Two circuit boards must be held off the inside of a cardboard wall, and fitted as one unit. Coordinates are in mm from the controller's corner, x along its 68.6 mm side and y along its 53.3 mm side.

The controller has 3.2 mm holes at (13.97, 2.54), (15.24, 50.8), (66.04, 7.62) and (66.04, 35.56). The amplifier covers x 76 to 100 and y 5 to 49, with 2.5 mm holes at (79, 8) and (97, 46). Both boards are 1.6 mm thick and lie at the same height, with soldered pins of up to 3 mm below them. The controller's pin nearest to a hole is at (18.8, 50.8).

The free wall runs from x = -8 to 106 and from y = -4, where the floor begins, to 65. It can be glued but not pierced.

With a third board plugged on top of the controller, everything weighs about 50 g. Pushing that board on presses toward the wall. Boards must be removable. 30 a year.

Card won't hold a small screw, so the boards are screwed to a plastic plate and the plate is glued to the wall over a large area.

The plate is 94 x 62 mm and 1.6 mm thick. It starts at x = 9, since the controller's first holes are at 14, and its lower edge stands on the floor. Two windows, 41 x 44 and 22 x 26 mm, take out the middle where no boss stands.

Six bosses, five of 6 mm and one of 4.5 mm, rise to 6.4 mm from the wall. That leaves 4.8 mm between plate and boards, enough for the 3 mm pins. Their 1.8 mm holes run right through, so a 6.5 mm tapping screw bites 4.9 mm after passing the board and doesn't bottom. The force of plugging in the top board goes straight down the bosses into the wall.

The slimmer boss is the one at (15.24, 50.8). At 6 mm it would reach 3 mm toward the pin 3.56 mm away, whose solder joint, about 1.5 mm across, begins at 2.8 mm, so the controller would rest on that joint by 0.2 mm and not lie flat. At 4.5 mm it clears the joint by 0.55 mm and leaves 1.35 mm of wall round the screw's hole.

Filament printing in PLA, glue face down, gives plate and bosses in one go without support.

The part in CadQuery (millimetres):

```python
"""Board carrier."""

import cadquery as cq

UNO_HOLES = [(13.97, 2.54), (15.24, 50.8), (66.04, 7.62), (66.04, 35.56)]
AMP_AT = (88, 27)
AMP_HOLES = [(-9, -19), (9, 19)]
CARRIER_L, CARRIER_W, CARRIER_T, CARRIER_MID = 94, 62, 1.6, (56, 27)
CARRIER_WINDOWS = [((40.5, 27), (41, 44)), ((86, 27), (22, 26))]
BOSS_D, BOSS_H, BOSS_PILOT = 6, 6.4, 1.8
SLIM_BOSS, SLIM_BOSS_D = UNO_HOLES[1], 4.5  # clears the solder joint of the pin beside it
BOSSES = UNO_HOLES + [(AMP_AT[0] + x, AMP_AT[1] + y) for x, y in AMP_HOLES]


def rounded_plate(middle, length, width):
    return (
        cq.Workplane("XY", origin=(*middle, 0))
        .box(length, width, CARRIER_T, centered=(True, True, False))
        .edges("|Z")
        .fillet(4)
    )


carrier = rounded_plate(CARRIER_MID, CARRIER_L, CARRIER_W)
for middle, size in CARRIER_WINDOWS:
    carrier = carrier.cut(rounded_plate(middle, *size))

bosses = (
    cq.Workplane("XY")
    .pushPoints([boss for boss in BOSSES if boss != SLIM_BOSS])
    .circle(BOSS_D / 2)
    .extrude(BOSS_H)
)
slim_boss = cq.Workplane("XY").moveTo(*SLIM_BOSS).circle(SLIM_BOSS_D / 2).extrude(BOSS_H)

carrier = (
    carrier.union(bosses)
    .union(slim_boss)
    .copyWorkplane(cq.Workplane("XY", origin=(0, 0, BOSS_H)))
    .pushPoints(BOSSES)
    .cskHole(BOSS_PILOT, BOSS_PILOT + 0.6, 90)
)

result = carrier
```
